Design the roof of the mains bay of a generator cabinet that stands in dusty air and must reach IP54; we build 30 a year. From the left front corner of the frame, 1,770 x 1,250 mm (x right, y back), it lies on 60 mm rails all round, a bearer at x 855–915, and a short one at y 363–423 from x 60 to 855. It meets a mains box of about 40 kg, standing on x 6–766, y 215–495 with M8 bolts at x 96/676, y 255/455; three copper bars 25 x 5 mm, carrying 243 A, at x 415/460/505, y 318–323, with an earth cable at x 540; four lifting bushes of 38 mm diameter, 4 mm high, welded to the rails at x 85/1685, y 30/1220; and a socket with a 21 mm square insert at (1640,520) and M3 screws 15 mm to its left and right.

This bay holds 50 Hz equipment, so plain steel will do: DC01, 2 mm, laser-cut flat and powder-coated. The sheet is 1,758 x 1,238 mm, 6 mm inside the frame on every side. The box lies across the short bearer, so the sheet doesn't carry its 40 kg alone.

All three mains bars and the earth cable pass one opening of 240 x 80 mm. The three currents add up to zero there. A separate hole for each phase would leave steel round a single 243 A conductor, and it would heat.

Four notches, 50 mm wide, clear the lifting bushes, which stand 2 mm above the sheet. Eye bolts therefore pull on the frame and the roof can stay on. Round 40 mm holes would leave only 1 mm round the bushes, and none for their welds: a 4 mm fillet makes 46 mm, and the sheet would ride on it. The notches leave 2 mm round the weld. They are open to the sheet's edge, which is only 24 mm from the bush's middle, so a round 50 mm hole would break through it. Between each notch and the next screw hole 7 mm of steel remain. The socket gets a 22 mm square hole and two M3 threads, four turns each in 2 mm.

Eleven M5 screws hold the roof, up to 602 mm apart round the edge. They don't make it dust-tight, so edges and holes need sealant for IP54.

Mains bars pass through the sheet, and its powder alone would keep it from a sure earth. The eleven screws therefore have serrated contact washers under their heads, which cut through the powder. The frame's designer is asked to plug the eleven M5 threads while the frame is painted, so that they stay bare. Sealant goes over the heads only once they are tight, so that none gets under the washers.

The model, in OpenSCAD:

```openscad
// Supply roof, that of the mains bay. The model's origin is the middle of the sheet's top face, with x right and y back.
// The constants count x from the frame's right end, so it is negative, and y from the frame's front.

$fn = 96;

BOTH = [-1, 1];

CLEAR_5 = 5.5;  // ISO 273, medium
CLEAR_8 = 9;
SUPPLY_L = 1770;
DEPTH = 1250;
POST = 60;
LEFT_X = -SUPPLY_L;
MID_Y = DEPTH / 2;
SUPPLY_X = LEFT_X / 2;
IN = POST / 2;
POST_YS = [IN, DEPTH - IN];
FOOT_IN = 85;
BUSH_FLANGE_D = 38;
BUSH_WELD = 4;  // the fillet round the flange
NOTCH_W = BUSH_FLANGE_D + 2 * BUSH_WELD + 4;  // 2 mm clear of the weld on each side
LIFTING_BUSHES = [for (x = [LEFT_X + FOOT_IN, -FOOT_IN], y = POST_YS) [x, y]];  // four a bay, for the riggers' M20 eye bolts and a spreader
SKIN_T = 2;
ROOF_IN = 6;
SUPPLY_ROOF = [SUPPLY_X, MID_Y];
// Each has a serrated contact washer under its head, which earths the sheet through its powder.
SUPPLY_ROOF_SCREWS = concat(
    [for (x = spread(LEFT_X + 120, -120, 4), y = POST_YS) [x, y]],
    [for (x = [LEFT_X + IN, SUPPLY_X, -IN]) [x, MID_Y]]
);
PANEL_W = 840;
PANEL_SEAM = 10;
DOOR_X = SUPPLY_X - (PANEL_W + PANEL_SEAM) / 2;
TOP_BOX_SIZE = [760, 760, 280];
TOP_BOX_X = -1384;
TOP_BOX_BACK = 495;
TOP_BOX_FLOOR = [TOP_BOX_X, TOP_BOX_BACK - TOP_BOX_SIZE[2] / 2];
TOP_BOX_BOLTS = [for (c = corners(580, 200)) TOP_BOX_FLOOR + c];
FEED_HOLE = [DOOR_X, 305];
FEED_SIZE = [240, 80];
HOUSING_GAUGE = 30;
INSERT_W = 21;
ROOF_SOCKET = [-130, 520];
ROOF_SOCKET_SCREWS = [for (s = BOTH) ROOF_SOCKET + [s * HOUSING_GAUGE / 2, 0]];

function spread(first, last, count) =
    [for (k = [0 : count - 1]) first + (last - first) * k / (count - 1)];

function corners(wide, high) =
    [for (i = BOTH, j = BOTH) [i * wide / 2, j * high / 2]];

// Round holes at the spots.
module pierce(spots, d) {
    for (s = spots)
        translate(s) circle(d = d);
}

// Notches round the spots, each open to the nearer long edge.
module notch(spots, wide) {
    for (s = spots)
        hull()
            for (y = [s[1], s[1] < MID_Y ? 0 : DEPTH])
                translate([s[0], y]) circle(d = wide);
}

module plate(wide, high, corner = 3, centre = [0, 0]) {
    translate(centre)
        offset(r = corner)
            square([wide - 2 * corner, high - 2 * corner], center = true);
}

translate([0, 0, -SKIN_T])
    linear_extrude(height = SKIN_T)
        difference() {
            plate(SUPPLY_L - 2 * ROOF_IN, DEPTH - 2 * ROOF_IN);
            translate(-SUPPLY_ROOF) {
                pierce(SUPPLY_ROOF_SCREWS, CLEAR_5);
                pierce(TOP_BOX_BOLTS, CLEAR_8);
                notch(LIFTING_BUSHES, NOTCH_W);
                pierce(ROOF_SOCKET_SCREWS, 3);
                plate(INSERT_W + 1, INSERT_W + 1, 1, ROOF_SOCKET);
                plate(FEED_SIZE[0], FEED_SIZE[1], 20, FEED_HOLE);
            }
        }
```
